Between the frame and the sliding handle of a hand stamp, a sleeve hides the return spring and gives it a foot to stand on. Heights count from the top of a collar flange 20.3 mm across: the collar's neck rises 3.8 mm and tapers from 12.4 to 12.1 mm, an 8 mm rod moves through the centre, and the spring, 11.3 mm outside, stands at 5.5 mm and presses down with 18 to 31 N. The handle slides over the outside, its bore narrowing from 16.1 mm at the mouth to 15.3 mm at its ceiling; the mouth travels from 30 mm down to 0 and the ceiling from 66.5 down to 36.5 mm, in view of the user, on 20,000 stamps a year.

The spring already presses downward, so it can hold the sleeve on the collar and no fastener is needed. I mould it in ABS, which gives a clean visible surface, on two core pins that meet at an inner floor.

The floor is 1 mm thick, with its top at 5.5 mm and an 8.6 mm hole for the rod. At 31 N its shear at the wall is 31 / (π × 11.7 × 1) = 0.8 MPa. Below it the bore fits over the collar's neck; above it the bore widens from 11.7 to 12.5 mm, which keeps the spring upright and lets the core out.

The outside tapers from 15.6 to 14.7 mm inside the handle. The length of 35.3 mm leaves 5.3 mm covered by the handle at rest, so the spring never shows, and 1.2 mm free under its ceiling at the bottom.

CAD program (CadQuery, mm):

```python
"""Sleeve."""

import cadquery as cq

TOP = 74.5
ROD_D = 8
COLLAR_T = 2
COLLAR_FIT = 12.5
SLEEVE_D, SLEEVE_L = 15.6, 35.3
SPRING_FOOT = 82

r, fit, bore, floor = SLEEVE_D / 2, COLLAR_FIT / 2 + 0.15, ROD_D / 2 + 0.3, SPRING_FOOT - TOP - COLLAR_T

sleeve = (
    cq.Workplane("XZ")
    .polyline([(fit, 0), (r - 0.6, 0), (r, 0.6), (r - 0.45, SLEEVE_L), (fit - 0.15, SLEEVE_L),
               (fit - 0.55, floor), (bore, floor), (bore, floor - 1), (fit - 0.15, floor - 1)])  # the main spring stands on this floor and holds it down
    .close()
    .revolve(360, (0, 0, 0), (0, 1, 0))
)

# outer rim at the top, then the corner under the floor
sleeve = sleeve.faces(">Z").edges(cq.selectors.RadiusNthSelector(-1)).fillet(0.5)
result = sleeve.faces("|Z").faces(">Z[1]").edges(cq.selectors.RadiusNthSelector(-1)).fillet(0.3)
```
